The switch box on a trolley's handle needs its lid, which carries the emergency stop and two push buttons. Take the middle of the box's open face as datum, x to the right and y up.

The box measures 66 x 110 mm outside with 5 mm corners, and 61 x 105 inside. Four 6.5 mm bosses for 2.9 mm tapping screws stand on 56 x 100. Inside, a key switch fills x -4 to 16 from the bottom up to y -27, and a terminal block x 17 to 30, y -12 to 12.

The stop switch has a 16 mm thread, reaches 28 mm in, and has a 30 mm head that stands 24 mm out. The buttons have 12 mm threads and 14 mm bezels. The face points backward, its top leaning back 27 degrees; when the trolley reverses into a wall, the wall must not press the stop. A hand strikes it with 100 N. 300 a year, indoors.

Whatever sticks out furthest meets the wall first. Because the face leans, its top edge lies well back, so I put the stop low, at (-14, -30). The lid's edge then leads the button's head by about 12 mm. That place also keeps the switch's body to the left of the key switch. The two buttons sit at (-16, 22) and (4, 22), above the terminal block's level, with 6 mm between their bezels.

The lid is moulded in ABS, 3 mm thick, with 1 degree of draft and a 2 mm rounded edge for the hand. At 100 N on a 61 mm span, the strip weakened by the 16.3 mm hole sees about 23 MPa, under the 40 or so that ABS bears.

A lip 1.5 mm thick and 2 mm deep drops into the box with 0.25 mm to spare on each side, so the screws only have to clamp. It is cut away at the four corners, where the bosses stand.

The part in FreeCAD (millimetres):

```python
"""Box lid."""

import math

import FreeCAD as App
import Part
from FreeCAD import Vector

SIDES = (1, -1)  # both signs, for places that mirror about the lid's middle
CLEAR = {3: 3.4, 4: 4.5, 5: 5.5, 6: 6.6, 8: 9}  # clearance holes
MOULD_DRAFT = 1
BOX = (66, 110, 40)
BOX_WALL = 2.5
BOX_R = 5
LID_T = 3
LID_SCREWS = (56, 100)
BOX_BOSS = 6.5
STOP_AT = (-14, -30)
STOP_D = 16
BUTTON_ATS = ((-16, 22), (4, 22))
BUTTON_D = 12
UP = Vector(0, 0, 1)


def grid(pitch, middle=(0, 0)):
    return [(middle[0] + i * pitch[0] / 2, middle[1] + j * pitch[1] / 2) for i in SIDES for j in SIDES]


LID_HOLES = ((grid(LID_SCREWS), CLEAR[3]), ([STOP_AT], STOP_D + 0.3), (BUTTON_ATS, BUTTON_D + 0.3))


def rounded(size, r, z):
    """A rectangle with round corners, centred on the z axis."""
    x, y = size[0] / 2, size[1] / 2
    cx, cy = x - r, y - r
    return Part.Wire([
        Part.makeLine(Vector(x, -cy, z), Vector(x, cy, z)),
        Part.makeCircle(r, Vector(cx, cy, z), UP, 0, 90),
        Part.makeLine(Vector(cx, y, z), Vector(-cx, y, z)),
        Part.makeCircle(r, Vector(-cx, cy, z), UP, 90, 180),
        Part.makeLine(Vector(-x, cy, z), Vector(-x, -cy, z)),
        Part.makeCircle(r, Vector(-cx, -cy, z), UP, 180, 270),
        Part.makeLine(Vector(-cx, -y, z), Vector(cx, -y, z)),
        Part.makeCircle(r, Vector(cx, -cy, z), UP, 270, 360),
    ])


def drafted(size, r, wide_z, narrow_z):
    """A rounded block that has this size at wide_z and narrows by the mould's draft."""
    inset = abs(narrow_z - wide_z) * math.tan(math.radians(MOULD_DRAFT))
    narrow = (size[0] - 2 * inset, size[1] - 2 * inset)
    return Part.makeLoft([rounded(size, r, wide_z), rounded(narrow, r - inset, narrow_z)], True, True)


def block(width, length, z, height, middle=(0, 0)):
    """A box centred on middle that stands on z."""
    return Part.makeBox(width, length, height, Vector(middle[0] - width / 2, middle[1] - length / 2, z))


lid = drafted(BOX, BOX_R, 0, LID_T)
lid = lid.makeFillet(2, [e for e in lid.Edges if abs(e.CenterOfMass.z - LID_T) < 1e-4])

# lip that locates it
lip = block(BOX[0] - 2 * BOX_WALL - 0.5, BOX[1] - 2 * BOX_WALL - 0.5, -2, 2)
lip = lip.cut(block(BOX[0] - 2 * BOX_WALL - 3.5, BOX[1] - 2 * BOX_WALL - 3.5, -3, 4))
for point in grid(LID_SCREWS):
    lip = lip.cut(block(BOX_BOSS + 1, BOX_BOSS + 1, -3, 4, point))
lid = lid.fuse(lip).removeSplitter()

for points, d in LID_HOLES:
    for x, y in points:
        lid = lid.cut(Part.makeCylinder(d / 2, LID_T + 4, Vector(x, y, -3)))

result = lid
Part.show(result)
```
